This part carries a disk drive in a server bay and joins it to a plug-in front unit. Sizes run from its front edge, centreline and underside.

- Bay: 108 mm wide, 27.3 mm high.
- Drive: 101.6 x 147 x 26.1 mm, connector end at 169.5, underside at 0.8. 6-32 side holes 28.5, 70.1 and 130.1 from that end, 6.35 above its underside; heads must not protrude.
- Alternatively a 2.5-inch drive against the right side: M3 holes 14 and 90.6 from the same end, 3 up.
- Left: a light guide 1.7 mm thick beside the drive, held by 1.05 mm bridges near 54, 124 and 158.
- Front unit: barbs 3.1 x 6.2 mm on top at 6.25, ±25.5, and 3.1 x 7.5 mm below at 7.5, ±39; twelve fingers 4 mm wide, pitch 7.6, rising through the top at 14.75; a cam 9.6 mm high swinging out on the right at mid-height, 2 to 10 back, and with it the heel of its lever, 20.4 mm high, up to 2.5 back.
- 230 N between front unit and drive.
- Earthed, uncorroded; 200,000 a year.

Only 3.2 mm is free beside the drive, and 0.8 mm below it, so I use 0.76 mm sheet. Stainless 430 needs no coating and earths through bare metal. A progressive die makes the whole U.

Ledges carry the drive. Hollows 2.05 mm deep bring the screw seats to 102 mm apart, sink the heads and leave room for the light guide, which three lanced hooks hold. The left rail is the taller, because the guide runs along it.

The 2.5-inch holes lie too near the ledge's bend for a drawn hollow. The rear seat is a bridge over a flat apron, tied in at both ends. The front one is a joggled tab 7.4 mm wide, with only 0.6 mm under its hole. Both holes are drilled after forming.

The top plate stops at 20 mm, ahead of the drive, since sheet above and below it would need 27.6 mm. Below, the ledges widen into feet that spring over the lower barbs.

CAD program (FreeCAD, mm):

```python
"""Frame."""

import FreeCAD as App
import Part
from FreeCAD import Vector
from math import atan2, copysign, degrees, dist, radians, sqrt, tan


def about(middle, size):
    return middle - size / 2, middle + size / 2


sheet, drive_end = 0.76, 169.5
seat_y = 51  # 102 clear for a drive 101.6 wide
seats = [(drive_end - 28.5 - x, sheet + 6.35) for x in (0, 41.6, 101.6)]
seat_d, seat_hole, seat_h = 5.55, 4, 2.05
small_seats = [(drive_end - x, sheet + 3) for x in (14, 90.6)]
small_hole = 3.2  # drilled in a jig that stands on the ledge
bend_r = sheet
bend = bend_r + sheet
wall_y = seat_y + seat_h
half_w = wall_y + sheet
height, plate_depth = 27, 20  # a drive of 26.1 on the ledges stays within this height
left_top, right_top, plate_top = 22 - bend, 14.3 - bend, height - bend
ledge_w, ledge_r, left_lip, right_lip, lip_notch = 7.5, 4, 2.6, 2.3, 1
arch_w, arch_top, arch_reach = 7, 7.5, 2.3
hooks, hook_l, hook_w = [(55, 16.75), (124.5, 16.75), (159, 12.5)], 6, 1.6
finger_x, finger_pitch, opening = 14.75, 7.6, (7.5, 4.4)
fingers = [(finger_x, (k - 5.5) * finger_pitch) for k in range(12)]
snap_x, snap_y, top_window = 6.25, 25.5, (3.3, 6.7)
top_snaps = [(snap_x, y) for y in (-snap_y, snap_y)]
foot_y, foot_r = 32.3, 2  # under the bezel the ledges widen to feet, which spring over its barbs
foot_snaps, foot_window = [(7.5, y) for y in (-39, 39)], (3.3, 8)
(bridge_x, small_z), (tab_x, _) = small_seats
bridge_l, bridge_z, apron_x, apron_gap = 11.4, about(small_z, 6), about(bridge_x, 13), 1
ramp = [(apron_x[1] - bridge_x, sheet / 2), (bridge_l / 2, sheet / 2, sheet), (bridge_l / 2 - seat_h, sheet / 2 + seat_h, sheet)]
bridge_line = ramp + [(-x, *rest) for x, *rest in reversed(ramp)]
tab_z, tab_knee, tab_slope, tab_gap, tab_front = (bend + 0.05, 9), 3.5, 60, 1, -5.2
tab_root = tab_knee + seat_h / tan(radians(tab_slope))
tab_line = [(tab_root + 1.1, sheet / 2), (tab_root, sheet / 2, bend_r + sheet / 2), (tab_knee, sheet / 2 + seat_h, bend_r + sheet / 2), (-tab_knee, sheet / 2 + seat_h)]
left_knee, left_tip, left_lip_x = (150, left_top), (170, 17), 25.5
right_knee, right_tip, right_lip_x = (153, right_top), (166, 8.5), 33
left_wall = [(0, bend), (168.5, bend), (168.5, 8.5), (170, 9.7), left_tip, left_knee, (left_lip_x, left_top), (left_lip_x, 20),
             (left_lip_x - lip_notch, 20), (left_lip_x - lip_notch, 21.7), (22, 21.7), (plate_depth, plate_top), (0, plate_top)]
cam_notch = [(0, 24.6), (3, 24.6), (3, 19.2), (10.5, 19.2), (10.5, 7.2), (9.5, 7.2), (9.5, 7.8), (3, 7.8), (3, 2.4), (0, 2.4)]
right_wall = [(0, bend), (apron_x[0], bend), (apron_x[0], 0), (right_tip[0] - 2, 0), (right_tip[0], 0.8), right_tip, right_knee, (right_lip_x - lip_notch, right_top),
              (plate_depth, plate_top), (0, plate_top), *cam_notch]


def lips(x, knee, tip, reach):
    """A rail's top lip and its lead-in, with a notch between them"""
    after = tuple(k + (t - k) * lip_notch / 2 / dist(knee, tip) for k, t in zip(knee, tip))
    return [((x, knee[1]), (knee[0] - lip_notch / 2, knee[1]), reach, 0), (after, tip, reach, 0)]


half_plate = ((0, plate_top), (plate_depth, plate_top), half_w, 0)
left_ledge = ((167, bend), (0, bend), ledge_w, ledge_r)
right_ledge = ((apron_x[0] - apron_gap, bend), (0, bend), ledge_w, ledge_r)
left_flanges = [left_ledge, *lips(left_lip_x, left_knee, left_tip, left_lip), half_plate]
right_flanges = [right_ledge, *lips(right_lip_x, right_knee, right_tip, right_lip), half_plate]


def prism(points, way):
    return Part.Face(Part.makePolygon(points + points[:1])).extrude(way)


def fillet(part, radius, *middles):
    """Round the edges that have these middles."""
    edges = [min(part.Edges, key=lambda e: e.CenterOfMass.distanceToPoint(middle)) for middle in middles]
    return part.makeFillet(radius, edges)


def strip(points, thickness, width):
    """A strip along a middle line, whose inner corners have a radius as third number."""
    middle = [Vector(*p[:2]) for p in points]
    ways = [(b - a).normalize() for a, b in zip(middle, middle[1:])]
    left_side, right_side = [], []
    for p, point, before, after in zip(points, middle, ways[:1] + ways, ways + ways[-1:]):
        across = Vector(0, 0, 1).cross(before + after) * (thickness / 2 / (1 + before.dot(after)))
        turn = copysign(thickness / 2, before.cross(after).z)
        for line, sign in ((left_side, 1), (right_side, -1)):
            line.append((point + across * sign, *(radius - sign * turn for radius in p[2:])))
    corners = left_side + right_side[::-1]
    part = prism([c[0] for c in corners], Vector(0, 0, width))
    for corner, radius in (c for c in corners if len(c) == 2):
        part = fillet(part, radius, corner + Vector(0, 0, width / 2))
    return part


def span(x, y, z):
    return Part.makeBox(x[1] - x[0], y[1] - y[0], z[1] - z[0], Vector(x[0], y[0], z[0]))


def flange(length, reach, corner):
    """A right-angled bend along x, from a wall that lies in y < 0, and the leg that rises from it."""
    s = sqrt(0.5)
    outer = Part.Arc(Vector(0, 0, 0), Vector(0, bend * s, bend - bend * s), Vector(0, bend, bend))
    leg = Part.makePolygon([Vector(0, bend, bend), Vector(0, bend, reach), Vector(0, bend_r, reach), Vector(0, bend_r, bend)])
    inner = Part.Arc(Vector(0, bend_r, bend), Vector(0, bend_r * s, bend - bend_r * s), Vector(0, 0, sheet))
    root = Part.LineSegment(Vector(0, 0, sheet), Vector(0, 0, 0))
    section = Part.Wire([outer.toShape(), *leg.Edges, inner.toShape(), root.toShape()])
    part = Part.Face(section).extrude(Vector(length, 0, 0))
    if corner:
        part = fillet(part, corner, Vector(0, bend_r + sheet / 2, reach))
    return part


def rail(wall_outline, flanges):
    """A rail with its screw seats and its half of the top plate, lying on its outer face."""
    part = prism([Vector(*p) for p in wall_outline], Vector(0, 0, sheet))
    for a, b, reach, corner in flanges:
        angle = degrees(atan2(b[1] - a[1], b[0] - a[0]))
        part = part.fuse(flange(dist(a, b), reach, corner).rotated(Vector(), Vector(0, 0, 1), angle).translated(Vector(*a, 0)))
    cones = [Part.makeCone(seat_d / 2 + seat_h, seat_d / 2, seat_h, Vector(x, y, 0)) for x, y in seats]
    holes = [Part.makeCylinder(seat_hole / 2, 2 * ledge_w, Vector(x, y, -ledge_w)) for x, y in seats]
    return part.fuse([cone.translated(Vector(0, 0, sheet)) for cone in cones]).cut(cones).cut(holes)


def arch(x):
    (x0, x1), (y0, y1) = about(x, arch_w), about(0, 2 * arch_top - arch_w)
    top = Part.Arc(Vector(x1, y1, 0), Vector(x, arch_top, 0), Vector(x0, y1, 0))
    sides = Part.makePolygon([Vector(x0, y1, 0), Vector(x0, y0, 0), Vector(x1, y0, 0), Vector(x1, y1, 0)])
    return Part.Face(Part.Wire([top.toShape(), *sides.Edges])).extrude(Vector(0, 0, arch_reach))


# arched windows opposite the small seats
arches = [arch(x) for x, _ in small_seats]
left = rail(left_wall, left_flanges).cut(arches)
for x, z in hooks:  # lanced hooks for the light pipe, open to the front
    left = left.cut(span(about(x, hook_l), about(z, hook_w), (0, sheet)))
    root = x + hook_l / 2
    knee, tip = root - seat_h, root - hook_l + (sqrt(2) - 1) * seat_h
    hook = [(root, 0), (root, sheet), (knee, sheet + seat_h), (tip, sheet + seat_h), (tip, seat_h), (knee, seat_h)]
    left = left.fuse(prism([Vector(px, z - hook_w / 2, pz) for px, pz in hook], Vector(0, hook_w, 0)))

right = (
    rail(right_wall, right_flanges)
    .cut(span(apron_x, bridge_z, (0, sheet)))
    .cut(span((tab_x + tab_front, tab_x + tab_line[0][0]), (0, tab_z[1] + tab_gap), (0, arch_reach)))
)
for x, line, (low, high) in ((bridge_x, bridge_line, bridge_z), (tab_x, tab_line, tab_z)):
    right = right.fuse(strip(line, sheet, high - low).rotated(Vector(), Vector(1, 0, 0), 90).translated(Vector(x, high, 0)))
right = right.cut([Part.makeCylinder(small_hole / 2, 2 * ledge_w, Vector(x, y, -ledge_w)) for x, y in small_seats])

left = left.rotated(Vector(), Vector(1, 0, 0), 90).translated(Vector(0, half_w, 0))
right = right.mirror(Vector(), Vector(0, 0, 1)).rotated(Vector(), Vector(1, 0, 0), 90).translated(Vector(0, -half_w, 0))
foot = span((0, plate_depth), (foot_y, half_w - ledge_w), (0, sheet))
foot = fillet(foot, foot_r, *(Vector(x, foot_y, sheet / 2) for x in (0, plate_depth)))
frame = left.fuse([right, foot, foot.mirror(Vector(), Vector(0, 1, 0))])
for places, size, z in ((fingers, opening, height), (top_snaps, top_window, height), (foot_snaps, foot_window, sheet)):
    windows = []
    for x, y in places:
        xs, ys = about(x, size[0]), about(y, size[1])
        corners = [Vector(cx, cy, z - sheet / 2) for cx in xs for cy in ys]
        windows.append(fillet(span(xs, ys, (z - sheet, z)), sheet / 2, *corners))
    frame = frame.cut(windows)

result = frame.removeSplitter()
Part.show(result)
```
